Above the air intake of a small ducted aircraft, this piece houses the power electronics and ties the equipment pod to the duct; one is needed a year. Heights are from the floor: the duct's lip is at 243.5 (radius 65 to 66), and four rails at 90°, 18 wide with outer faces at radius 68.4, end at 232 and have M3 threads at 224.5; a propeller shaft rises to 246.5, and the 130 mm bore must breathe freely. A 110 mm shell twists on at 328, a deck loaded with 40 N sits on four M3 points 64 mm square at 323, a circuit board below it reaches radius 51 at 309, servo plugs of 2.6 x 7.8 and six 2.4 mm motor leads must get from pod to rails, and any one of four tether cords may pull up with 40 N. Three tracking markers with flat 11 mm bases stick to the piece: one on its wall at 314, midway between the left and front rails, and two at 257, above the right and left rails.

The tether pulls through the same piece that holds the pod, so bowl, fins, struts and tongues are one PA12 powder print, about as strong across its layers as along them.

The bowl has a 1 mm wall and a convex cone with its tip at 257 mm. Its surface stays about 50 mm from the duct's lip, which leaves some 15,000 mm² for air before the struts, against the bore's 13,300 mm².

Four fins, 3.5 mm thick, slope down to struts that stand on the rails. A tongue 2.1 mm thick laps each rail and takes one screw. Cords tie through 2.5 mm holes in the fins: if the thinnest ligament beside a hole, 3.5 x 1.9 mm, took all 40 N, it would see 6 MPa.

Leads leave the cone by a sloping way under each fin and run down a conduit on the strut, whose floor is sunk to let a plug turn, or on the right cut through so that air cools the motor leads. Four ribbed bosses carry the deck, and four catches inside the rim hold the shell.

The model, in build123d:

```python
"""Pod base."""

from math import sqrt
from build123d import *

RAILS = (0, 90, 180, 270)
M3_CLEAR = 3.4
INSERT_D = 4.0
LEAD_IN, INSERT_LEAD = 0.4, 0.3
PLAY = 0.3
PUSH = 0.2
BORE_R, WALL = 65, 1.0
DUCT_R = BORE_R + WALL
LIP = 243.5
RAIL_W, RAIL_X, RAIL_EDGE, RAIL_TOP = 18, 68.4, 0.8, 232  # each rail ends under the lip, and its strut stands on it
CONDUIT_W, CONDUIT_H, CONDUIT_R, CONDUIT_WALL = 14, 4.2, 3.8, 0.9
TOP_CONDUIT = (LIP, 278.3)
SHAFT_Z = 134
SERVO_L = 23
SERVO_OUT = 18.5
SERVO_SHAFT = 5.5
SERVO_Z = SHAFT_Z + SERVO_SHAFT - SERVO_L / 2
POD_R, TIP_Z, TIP_HOLE = 55, 257, 4
CONE = [(POD_R, 308), (53, 303.3), (47.2, 295.7), (37.4, 285.1), (25.8, 274.5), (11.7, 263.5), (TIP_HOLE / 2, TIP_Z)]
SEAM_Z = 328
FIN_T, FIN_TOP, FIN_BOTTOM = 3.5, 372.4, 348  # the edges slope at 45 degrees: x + z along each
STRUT_SHOULDER, STRUT_SHOULDER_R = 293, 12
STRUT_RIB_D, STRUT_RIB_Z = 3.4, (262, 270, 284, 290)  # ribs make up for the slot that the leads pass
TONGUE_T, TONGUE_END, TONGUE_SCREW, TONGUE_RAMP, MOUTH_H = 2.1, 218.5, 224.5, 3.5, 8
WAY_TOP, WAY_BOTTOM, WAY_X = 345.4, 336, 40  # the leads' way under each fin, x + z likewise, and where it ends in the cone
WAY_FLOORS = (DUCT_R - 1, *3 * [RAIL_X - 1])  # a servo's plug turns in each strut; the right one's conduit is open behind, so that the intake's air cools the phases
TIE_X, TIE_Z, TIE_D = 60, 308, 2.5
BOSS_XY, BOSS_D, BOSS_TOP = 32, 8, 323
SPIGOT_L = 5.3
CATCH_D = 1.5
CATCH_H = 2
CATCH_ARC = 10
LOCK_SLOPE = 2
CATCHES = tuple(a + 22.5 for a in RAILS)
MARKER_BASE_D = 11
MARKER_POD_ANGLE, MARKER_POD_Z, MARKER_STRUT_Z, MARKER_PAD = 225, 314, 257, 0.3
SPACER_STUD = 6
BOTTOM = (Align.CENTER, Align.CENTER, Align.MIN)
TOP = (Align.CENTER, Align.CENTER, Align.MAX)
OUTWARD = Rot(0, 90, 0)


def conduit(z0, z1, inset=0):
    """The rounded body of a cable conduit on a rail; with an inset, the room inside it."""
    with BuildPart() as body:
        with BuildSketch(Plane.XY.offset(z0)) as section:
            with Locations((RAIL_X, 0)):
                Rectangle(CONDUIT_H - inset, CONDUIT_W - 2 * inset, align=(Align.MIN, Align.CENTER))
            fillet(section.vertices().group_by(Axis.X)[-1], CONDUIT_R - inset)
        extrude(amount=z1 - z0)
    return body.part


def ring_sector(profile, start, arc):
    """An (r, z) profile swept about the upright axis."""
    with BuildPart() as sector:
        with BuildSketch(Plane.XZ.rotated((0, 0, start))):
            Polygon(*profile, align=None)
        revolve(axis=Axis.Z, revolution_arc=arc)
    return sector.part


def slanted(sector, z, angle):
    """A catch or its slot, cut off below on the slope where the two meet when locked."""
    normal = Vector(0, 0, 1).rotate(Axis.X, LOCK_SLOPE).rotate(Axis.Z, angle)
    return sector.split(Plane((0, 0, z - CATCH_H), z_dir=normal), Keep.TOP)


def lock_catches(z):
    """The four catches inside a rim at height z: the outer half of a twist lock."""
    r = POD_R - WALL
    profile = [(r + WALL / 2, z), (r - CATCH_D, z), (r - CATCH_D, z - SPIGOT_L), (r + WALL / 2, z - SPIGOT_L)]
    return [slanted(ring_sector(profile, a - CATCH_ARC / 2, CATCH_ARC), z, a) for a in CATCHES]


def strut():
    """A fin, its pointed strut, the conduit on it and the tongue that laps the rail."""
    z0, z1 = TOP_CONDUIT
    tongue_x, roof_x, room = RAIL_X + TONGUE_T, RAIL_X + CONDUIT_H, CONDUIT_W - 2 * CONDUIT_WALL
    tip_z = FIN_TOP - DUCT_R
    with BuildPart() as part:
        with BuildSketch(Plane.YZ.offset(DUCT_R)) as blade:
            Polygon((-RAIL_W / 2, RAIL_TOP), (RAIL_W / 2, RAIL_TOP), (RAIL_W / 2, STRUT_SHOULDER), (FIN_T / 2, tip_z), (-FIN_T / 2, tip_z), (-RAIL_W / 2, STRUT_SHOULDER), align=None)
            fillet(blade.vertices().group_by(Axis.Y)[1], STRUT_SHOULDER_R)
        extrude(amount=RAIL_X - DUCT_R)
        chamfer(part.faces().sort_by(Axis.X)[-1].edges().filter_by(lambda e: abs(e.center().Y) > FIN_T / 2), RAIL_EDGE)
        split(bisect_by=Plane((DUCT_R, 0, tip_z), z_dir=(1, 0, 1)), keep=Keep.BOTTOM)
        with BuildSketch(Plane.XZ):  # its foot slips over the duct's wall
            Polygon((DUCT_R, RAIL_TOP), (DUCT_R + PUSH + LEAD_IN, RAIL_TOP), (DUCT_R + PUSH, RAIL_TOP + 1), (DUCT_R + PUSH, LIP), (DUCT_R, LIP + 1), align=None)
        extrude(amount=RAIL_W / 2, both=True, mode=Mode.SUBTRACT)
        with BuildSketch(Plane.XZ):
            Polygon((DUCT_R, tip_z), (POD_R - 2, FIN_TOP - POD_R + 2), (POD_R - 8, FIN_BOTTOM - POD_R + 8), (DUCT_R, FIN_BOTTOM - DUCT_R), align=None)
            with Locations((TIE_X, TIE_Z)):  # the bridle's tie hole
                Circle(TIE_D / 2, mode=Mode.SUBTRACT)
        extrude(amount=FIN_T / 2, both=True)
        with BuildSketch(Plane.XZ.offset(room / 2), Plane.XZ.offset(-RAIL_W / 2)):
            Polygon(*[(DUCT_R - depth, z) for depth, z in zip((0, STRUT_RIB_D, STRUT_RIB_D, 0), STRUT_RIB_Z)], align=None)
        extrude(amount=(RAIL_W - room) / 2)
        with BuildPart():
            with BuildSketch(Plane.XZ):
                Polygon((RAIL_X, z0), (tongue_x, z0), (roof_x + 1, z0 + roof_x + 1 - tongue_x), (roof_x + 1, z1 - CONDUIT_H - 1), (RAIL_X, z1), align=None)
            extrude(amount=RAIL_W / 2, both=True)
            add(conduit(z0, z1), mode=Mode.INTERSECT)
            add(conduit(z0, z1, CONDUIT_WALL).split(Plane((RAIL_X, 0, WAY_TOP - RAIL_X), z_dir=(1, 0, 1)), Keep.BOTTOM), mode=Mode.SUBTRACT)
            with BuildSketch(Plane.XZ):  # the mouth; its upper edge is bevelled like the tongue's ramp
                Polygon((RAIL_X, z0), (roof_x, z0), (roof_x, z0 + MOUTH_H), (roof_x - PLAY, z0 + MOUTH_H), (tongue_x, z0 + MOUTH_H + TONGUE_RAMP), (RAIL_X, z0 + MOUTH_H + TONGUE_RAMP), align=None)
            extrude(amount=room / 2, both=True, mode=Mode.SUBTRACT)
        with BuildPart():
            with BuildSketch(Plane.XZ):
                Polygon((RAIL_X + LEAD_IN, TONGUE_END), (tongue_x, TONGUE_END), (tongue_x, LIP), (RAIL_X, LIP + TONGUE_RAMP), (RAIL_X, TONGUE_END + 1), align=None)
            extrude(amount=CONDUIT_W / 2, both=True)
            with BuildSketch(Plane.YZ.offset(RAIL_X)) as tongue:
                with Locations((0, TONGUE_END)):
                    Rectangle(CONDUIT_W, LIP + TONGUE_RAMP - TONGUE_END, align=(Align.CENTER, Align.MIN))
                fillet(tongue.vertices().group_by(Axis.Y)[0], 6)
                with Locations((0, TONGUE_SCREW)):
                    Circle(M3_CLEAR / 2, mode=Mode.SUBTRACT)
            extrude(amount=TONGUE_T, mode=Mode.INTERSECT)
    return part.part


def lead_way(floor):
    """The sloping way by which the leads leave the cone and enter the strut, and the conduit's sunk floor down to the tongue's ramp."""
    ramp_z = LIP + TONGUE_RAMP
    with BuildPart() as part:
        with BuildSketch(Plane.XZ):
            Polygon((RAIL_X, ramp_z), (RAIL_X, WAY_TOP - RAIL_X), (WAY_X, WAY_TOP - WAY_X), (WAY_X, WAY_BOTTOM - WAY_X), (floor, WAY_BOTTOM - floor),
                    (floor, ramp_z + (RAIL_X - floor) * TONGUE_RAMP / TONGUE_T), align=None)
        extrude(amount=CONDUIT_W / 2 - CONDUIT_WALL, both=True)
    return part.part


def pod_body(inset=0):
    """The solid of the pod's base; with an inset, the room inside it."""
    normals = [Vector(-1, 0), *(Vector(z1 - z0, r0 - r1).normalized() for (r0, z0), (r1, z1) in zip(CONE, CONE[2:] + CONE[-1:]))]
    points = [Vector(p) + n * inset for p, n in zip(CONE, normals)]
    with BuildPart() as body:
        with BuildSketch(Plane.XZ):
            with BuildLine():
                Spline(points)
                Polyline(points[-1], (0, points[-1].Y), (0, SEAM_Z), (POD_R - inset, SEAM_Z), points[0])
            make_face()
        revolve(axis=Axis.Z)
    return body.part


MARKER_SEATS = [(MARKER_POD_ANGLE, POD_R + MARKER_PAD, MARKER_POD_Z, "Pod base-1"), (RAILS[0], RAIL_X + CONDUIT_H, MARKER_STRUT_Z, "Pod base-1"),
                (RAILS[2], RAIL_X + CONDUIT_H, MARKER_STRUT_Z, "Pod base-1"), (RAILS[2], RAIL_X + SERVO_OUT, SERVO_Z, "Servo-3"), (RAILS[3], RAIL_X + SERVO_OUT, SERVO_Z, "Servo-4")]
MARKERS = [Rot(0, 0, a) * Pos(r, 0, z) * OUTWARD for a, r, z, _ in MARKER_SEATS]

boss_r = BOSS_XY * sqrt(2)
with BuildPart() as base:
    add(pod_body())
    one_strut = strut()
    with PolarLocations(0, len(RAILS)):
        add(one_strut)
    with BuildPart(mode=Mode.SUBTRACT):
        add(pod_body(WALL))
        with PolarLocations(boss_r, 4, 45):  # four bosses, each ribbed to the wall below the twist lock
            Cylinder(BOSS_D / 2, BOSS_TOP, align=BOTTOM, mode=Mode.SUBTRACT)
            Box(POD_R - boss_r, BOSS_D / 2, SEAM_Z - SPIGOT_L - 0.7, align=(Align.MIN, Align.CENTER, Align.MIN), mode=Mode.SUBTRACT)
    add(lock_catches(SEAM_Z))
    add([lead_way(floor).rotate(Axis.Z, a) for a, floor in zip(RAILS, WAY_FLOORS)], mode=Mode.SUBTRACT)
    with Locations((0, 0, BOSS_TOP)), GridLocations(2 * BOSS_XY, 2 * BOSS_XY, 2, 2):
        CounterSinkHole(INSERT_D / 2, INSERT_D / 2 + INSERT_LEAD, SPACER_STUD + 1, 90)
    with Locations((0, 0, TIP_Z)):
        Cylinder(TIP_HOLE / 2, 4 * WALL, mode=Mode.SUBTRACT)
    with Locations(MARKERS[0]):  # a flat for the marker
        Cylinder(MARKER_BASE_D / 2, WALL, align=TOP)

result = base.part
```
